- Four of these swing the two jaws of a robot's gripper, two per jaw, above and below. Datum: the finger's fixed pivot, with the jaw shut and the finger pointing forward.
- Fixed pivot: a 6 mm pin. Jaw pivot: a 6 mm shoulder, 4.4 mm long, 130 mm forward. The finger turns on both.
- Drive: a 6 mm pin that joins the upper and lower finger stands 19.9 mm toward the gripper's middle and 9.35 mm back. It must be tight in both fingers. A crosshead pushes it 18.7 mm forward, which swings the jaw open by 50 degrees.
- The crosshead pushes with up to 800 N per finger.
- Room: a slot 4.5 mm wide between body and cover. A second finger, 12 mm wide, runs parallel, 15 mm nearer the middle.
- Grit and water; 400 a year.

The finger is a flat bell crank, so I cut it by laser from 4 mm 7075 plate. That leaves 0.4 mm of play under the jaw's shoulder and 0.5 mm in the slot.

The drive pin lies 22 mm from the pivot, and its travel is split evenly either side of square. The lever therefore stays between 19.9 and 22 mm over the whole stroke.

At mid-stroke 800 N x 22 mm is 17.6 N m. Just past the pivot's eye the 12 x 4 mm bar has 96 mm³ of section modulus, which gives about 180 MPa. 7075-T6 bears that well. A wider bar would close the 3 mm gap to the parallel finger.

The laser leaves the eyes rough, so they are reamed in a jig: 6.06 mm for the two running pivots, 5.98 mm for the tight drive pin. Hard anodising, 0.03 mm thick, protects the running eyes from grit. Half of it grows inward on each wall, which closes them to 6.03 mm. The drive pin's hole is plugged in the bath, so that it stays at 5.98 mm.

The part in build123d (millimetres):

```python
"""Outer finger."""

import math
from build123d import *

DOWEL_HOLE, FINGER_EYE = 5.98, 6.03  # finished sizes for a 6 mm pin: tight, and running
FINGER_L = 130
FINGER_T = 4
CRANK_R = 22
JAW_OPENING = 200


def polar(radius, degrees, centre=(0, 0)):
    return centre[0] + radius * math.cos(math.radians(degrees)), centre[1] + radius * math.sin(math.radians(degrees))


def heading(a, b):
    return math.degrees(math.atan2(b[1] - a[1], b[0] - a[0]))


def outline(*corners, plane=Plane.XY):
    """A flat face from its corners (x, y); a third number rounds that corner."""
    runs = []
    for k, (x, y, *radius) in enumerate(corners):
        here = Vector(x, y)
        a, b = [(Vector(c[0], c[1]) - here).normalized() for c in (corners[k - 1], corners[(k + 1) % len(corners)])]
        if radius and radius[0]:
            half = math.radians(a.get_angle(b)) / 2
            back = radius[0] / math.tan(half)
            runs.append([here + a * back, here + (a + b).normalized() * (radius[0] / math.sin(half) - radius[0]), here + b * back])
        else:
            runs.append([here])
    edges = []
    for run, following in zip(runs, runs[1:] + runs[:1]):
        if len(run) == 3:
            edges.append(Edge.make_three_point_arc(*run))
        if (following[0] - run[-1]).length > 1e-6:
            edges.append(Edge.make_line(run[-1], following[0]))
    face = Face(Wire(edges))
    return plane * (face if face.normal_at().Z > 0 else -face)


def rounded(x0, y0, x1, y1, radius=0, plane=Plane.XY):
    return outline((x0, y0, radius), (x1, y0, radius), (x1, y1, radius), (x0, y1, radius), plane=plane)


def wraps(circles):
    """For circles (x, y, r) in anticlockwise order: the angles at which a band meets and leaves each."""
    leave = [heading(a, b) - math.degrees(math.acos((a[2] - b[2]) / math.dist(a[:2], b[:2]))) for a, b in zip(circles, circles[1:] + circles[:1])]
    return [(leave[k - 1], leave[k - 1] + (leave[k] - leave[k - 1]) % 360) for k in range(len(circles))]


def band_line(circles, offset=0):
    """The closed line of a band round the circles, offset outward."""
    arcs = [[polar(c[2] + offset, angle, c) for angle in (a, (a + b) / 2, b)] for c, (a, b) in zip(circles, wraps(circles))]
    return Wire([edge for arc, following in zip(arcs, arcs[1:] + arcs[:1]) for edge in (Edge.make_three_point_arc(*arc), Edge.make_line(arc[2], following[0]))])


def band_face(circles, offset=0, z=0):
    return Pos(0, 0, z) * Face(band_line(circles, offset))


def holes(places, diameter, z0, z1, plane=Plane.XY):
    """Round holes at (x, y) on the plane, from z0 to z1 along its normal."""
    add([Solid.make_cylinder(diameter / 2, abs(z1 - z0), Plane(plane.from_local_coords((x, y, min(z0, z1))), plane.x_dir, plane.z_dir)) for x, y in places], mode=Mode.SUBTRACT)


JAW_SWING = math.degrees(math.asin(JAW_OPENING / 2 / FINGER_L))
CRANK = polar(CRANK_R, 180 + JAW_SWING / 2)  # the drive pin, from the fixed pivot

with BuildPart() as part:
    extrude(rounded(-6, -6, 6, FINGER_L + 6, 6), FINGER_T / 2, both=True)
    extrude(band_face([(0, 0, 7), (*CRANK, 6)]), FINGER_T / 2, both=True)
    holes([(0, 0), (0, FINGER_L)], FINGER_EYE, -FINGER_T, FINGER_T)
    holes([CRANK], DOWEL_HOLE, -FINGER_T, FINGER_T)

result = part.part
```
